A paint robot stands on a box-shaped pedestal. This part is one of the box's two long walls.

- It fills the height between a 20 mm foot plate and a 20 mm top plate, 580 mm apart.
- The two long walls have their outer faces 530 mm apart. Two end walls stand between them, with outer faces 695 mm apart.
- The box carries 11 kN of weight and a tipping moment of 10 kN·m in any direction.
- When a runaway swing is caught, the box is twisted about the vertical by 51 kN·m for an instant.
- Paint booth: solvent vapour, wet cleaning, knocks from trolleys.
- 600 a year.

The wall closes a box, so it works mainly in shear. The twist gives a shear flow of 51,000,000 / (2 × 695 × 530) = 69 N/mm, or 9 MPa in a wall of 8 mm. Tipping along its length adds 10,000,000 / (2 × 8 × 695² / 6) = 8 MPa, even if the end walls did nothing.

Strength would allow thinner plate. I stay at 8 mm because the wall is welded to 20 mm plates, and a thin sheet would warp at those welds and dent in the booth.

It is a plain rectangle of S235, 695 × 580 mm, laser-cut. The full 695 lets it cover the edges of the end walls, so each corner can be welded along its whole height. It has no holes or bends, and both walls are the same piece. It is painted with the finished weldment.

The part in FreeCAD (millimetres):

```python
"""Pedestal side.

z = 0 is the underside of the robot's own foot, 990 above the floor; the wall stands below it, from z = -950 on the foot plate to z = -370 under the top plate.
x = 0 is the axis about which the robot turns, and y = 0 is one face of the wall.
"""

import FreeCAD as App
import Part
from FreeCAD import Vector

MOUNT_HEIGHT = 990  # floor to the underside of the robot's own foot
PLATE = 20
PEDESTAL_WALL = 8
PEDESTAL_BACK = -465
PEDESTAL_FRONT = 230
RISER_HEIGHT = 350
FLOOR_TOP = -MOUNT_HEIGHT + 2 * PLATE
PEDESTAL_TOP = -RISER_HEIGHT - PLATE

wall = Part.makeBox(
    PEDESTAL_FRONT - PEDESTAL_BACK,
    PEDESTAL_WALL,
    PEDESTAL_TOP - FLOOR_TOP,
    Vector(PEDESTAL_BACK, 0, FLOOR_TOP),
)

result = wall
Part.show(result)
```
